Please design the back, roof and sloping front of a small sensor head. Its two side walls exist: their outer faces are 200 apart, they are 2.3 thick, and their upper edges fold in at 45° until they are 162 apart.

From the rear lower corner the outline goes up 138, then forward 233 while falling 8, then forward 78 while falling 63. On that last slope sits a sensor plate with its centre 42 above the lower edge. Its four M3 screws are on a rectangle of 70 across by 60 along the slope, and nobody can reach a nut from inside. Screw heads under the plate fill a circle of 47. Plate and sensor weigh under half a kilogram. The head is used indoors, and 300 are needed a year.

Three faces follow one another round the head, so I make them as one strip with two bends, of 92° and 37°. No seam then crosses the roof. The material is 2.28 mm S235, laser-cut and braked, with an inner radius equal to its thickness; it welds to the side walls.

Roof and slope are 162 wide, to meet the folded edges. The back is wider, 195.4, because it closes the full width between the walls, and it tapers at the top to follow the folds.

In the slope a hole of 52 clears the 47 circle of screw heads and lets the sensor's lead in. Round it are four holes of 4.2 for self-clinching M3 nuts, since the inside is out of reach. Two 5 mm holes lie higher on the slope. The free lower edge of the back is broken by 0.4; the side edges disappear in the welds. The slope's lower edge is free too, and left sharp it would meet a hand at the head's front: it is also broken by 0.4, on both faces, before the strip is welded.

CAD program (build123d, mm):

```python
"""Head top. Back, roof and sloping front in one strip. The head's rear lower corner lies at y = -88, z = 1897; forward is -y and up is +z."""

from build123d import *

T2 = 2.28
EDGE_BREAK = 0.4                                        # chamfer on the cut edges that a hand meets, made before welding and coating
HEAD_HALF = 100
HEAD_WALL = T2
HEAD_BEVEL = 19
HEAD_SIDE = [(-88, 1897), (-88, 2035), (-321, 2027), (-399, 1964), (-357, 1914), (-248, 1897)]   # (y, z)
LIDAR_ALONG = 42
LIDAR_PLATE_SCREWS = (70, 60)


def outline(*corners):
    """A face through corners (x, y), or (x, y, radius) where it is rounded; always counter-clockwise."""
    if sum(a[0] * b[1] - a[1] * b[0] for a, b in zip(corners, corners[1:] + corners[:1])) < 0:
        corners = corners[::-1]
    face = Face(Wire.make_polygon([c[:2] for c in corners]))
    for x, y, radius in (c for c in corners if len(c) == 3):
        face = face.fillet_2d(radius, [face.vertices().sort_by_distance((x, y, 0))[0]])
    return face


def both_sides(*corners):
    """The corners of a right half, followed by those of the left."""
    return (*corners, *((-c[0], *c[1:]) for c in corners[::-1]))


def grid(width, height, at=(0, 0)):
    return [(at[0] + i * width / 2, at[1] + j * height / 2) for i in (-1, 1) for j in (-1, 1)]


def strip(thickness, radius, *points):
    """The section of a bent sheet: one face runs through points, the metal lies left of them, and the bends have this inner radius."""
    points = [Vector(p) for p in points]
    ways = [(b - a).normalized() for a, b in zip(points, points[1:])]
    near, far = [], []
    for k, p in enumerate(points):
        before, after = ways[max(k - 1, 0)], ways[min(k, len(ways) - 1)]
        q = p + Vector(0, 0, 1).cross(before + after) * (thickness / (1 + before.dot(after)))
        turn = before.cross(after).Z
        radii = ((), ()) if abs(turn) < 1e-9 else ((radius + thickness,), (radius,))[::1 if turn > 0 else -1]
        near.append((p.X, p.Y, *radii[0]))
        far.append((q.X, q.Y, *radii[1]))
    return outline(*near, *far[::-1])


CLINCH = {3: (4.2, 6.3, 1.5), 4: (5.4, 7.9, 2), 5: (6.4, 8.7, 2)}   # hole, body and height of a self-clinching nut


def rims(builder, *levels, axis=Axis.Z):
    """The edges of a piece's faces at these levels along the axis, less its round holes."""
    faces = [face for face in builder.faces().filter_by(axis) if any(abs(face.center().dot(axis.direction) - level) < 0.001 for level in levels)]
    return ShapeList(edge for face in faces for edge in face.edges() if not edge.is_closed)


def lidar_plane():
    low, top = (Vector(0, *HEAD_SIDE[k]) for k in (3, 2))
    way = (top - low).normalized()
    return Plane(low + way * LIDAR_ALONG, x_dir=(1, 0, 0), z_dir=(0, -way.Z, way.Y))


broken = True

(y, low), (_, top) = HEAD_SIDE[:2]
narrow, wide = HEAD_HALF - HEAD_BEVEL, HEAD_HALF - HEAD_WALL
with BuildPart() as roof:
    extrude(Plane.YZ * strip(HEAD_WALL, HEAD_WALL, *HEAD_SIDE[:4]), narrow, both=True)
    extrude(Plane.XZ.offset(-y) * outline(*both_sides((wide, low), (wide, top - HEAD_BEVEL - 1.5), (narrow, top - 5.5))), HEAD_WALL)
    with BuildSketch(lidar_plane()):
        Circle(52 / 2)
        with Locations(*grid(*LIDAR_PLATE_SCREWS)):
            Circle(CLINCH[3][0] / 2)
        with Locations((24, 48), (44, 48)):
            Circle(5 / 2)
    extrude(amount=-HEAD_WALL - 0.5, mode=Mode.SUBTRACT)
    if broken:
        slope_end = [edge for edge in roof.edges().filter_by(Axis.X) if edge.center().Y < HEAD_SIDE[3][0] + HEAD_WALL]  # the slope's lower edge, on both faces
        chamfer([*rims(roof, low).filter_by(Axis.X), *slope_end], EDGE_BREAK)  # its side edges lie in the welds

result = roof.part
```
